Closes the front of an insulating box round a battery fuse, so that nobody touches live metal when the cabinet is open. The fuse should be visible without removing it.

Datum: the right-hand fuse stud, x to the right, y up, in mm.
- The box's front spans x −85.7 to 30.2 and y ±45.2, with edges rounded by 2.5.
- Its opening spans x −81.5 to 20.5 and y ±20.5. A 31 wide slot runs up from it at x −61, for a cable.
- Threads M4 at (−30.5, ±31).
- The cabinet's closed flap is 24 in front of the box.
- Up to 58 V and 70 °C; flame-retardant. Must withstand a pressing finger.
- Removed with a screwdriver for each fuse change.
- 20,000 a year.

To show the fuse and still insulate, the shield is clear polycarbonate in a V0 grade, which also keeps its strength at 70 °C. A flat piece needs no mould, so it is cut from 1.5 mm sheet on a steel-rule die.

It measures 113.5 x 88 mm. That overlaps the opening by at least 3 mm on every side but the cable slot, and stays 1.2 mm inside the box's edge, where a finger could otherwise lift it. At the slot it reaches up to y 44, so it covers the slot's front and leaves the cable its way out at the top.

Two screws are enough, because the sheet's ends lie on the box and a finger presses them against it. The holes are 4.5 mm for M4, and the corners have a 3 mm radius.

CAD program (build123d, mm):

```python
"""Fuse shield."""

from build123d import *

CUT_R = 3
FUSE_PITCH = 61
SHROUD_X = 31.5
SHROUD_FUSE_X = -FUSE_PITCH - 26
SHROUD_H = 93
SHIELD_T, SHIELD_INSET, SHIELD_SCREW_Y = 1.5, 2.5, 31
CLEAR = {3: 3.4, 4: 4.5, 5: 5.5, 6: 6.6, 8: 9, 10: 11}


def patch(plane, u0, u1, v0, v1):
    """A rectangle between its edges."""
    with BuildSketch(plane) as sketch:
        with Locations(((u0 + u1) / 2, (v0 + v1) / 2)):
            Rectangle(abs(u1 - u0), abs(v1 - v0))
    return sketch.sketch


def holes(plane, points, d):
    with BuildSketch(plane) as sketch:
        with Locations(*points):
            Circle(d / 2)
    return sketch.sketch


def shroud_span(fused):
    return SHROUD_FUSE_X if fused else -SHROUD_X, SHROUD_X


def shield_screws(fused):
    return [(-FUSE_PITCH / 2 * fused, s * SHIELD_SCREW_Y) for s in (-1, 1)]


def shield(left, right, foot, top, screws):
    with BuildPart() as sheet:
        extrude(patch(Plane.XY, left, right, foot, top), SHIELD_T)
        fillet(sheet.edges().filter_by(Axis.Z), CUT_R)
        extrude(holes(Plane.XY, screws, CLEAR[4]), SHIELD_T, mode=Mode.SUBTRACT)
    return sheet.part


fused = True

(left, right), y = shroud_span(fused), SHROUD_H / 2 - SHIELD_INSET

result = shield(left + SHIELD_INSET, right - SHIELD_INSET, -y, y, shield_screws(fused))
```
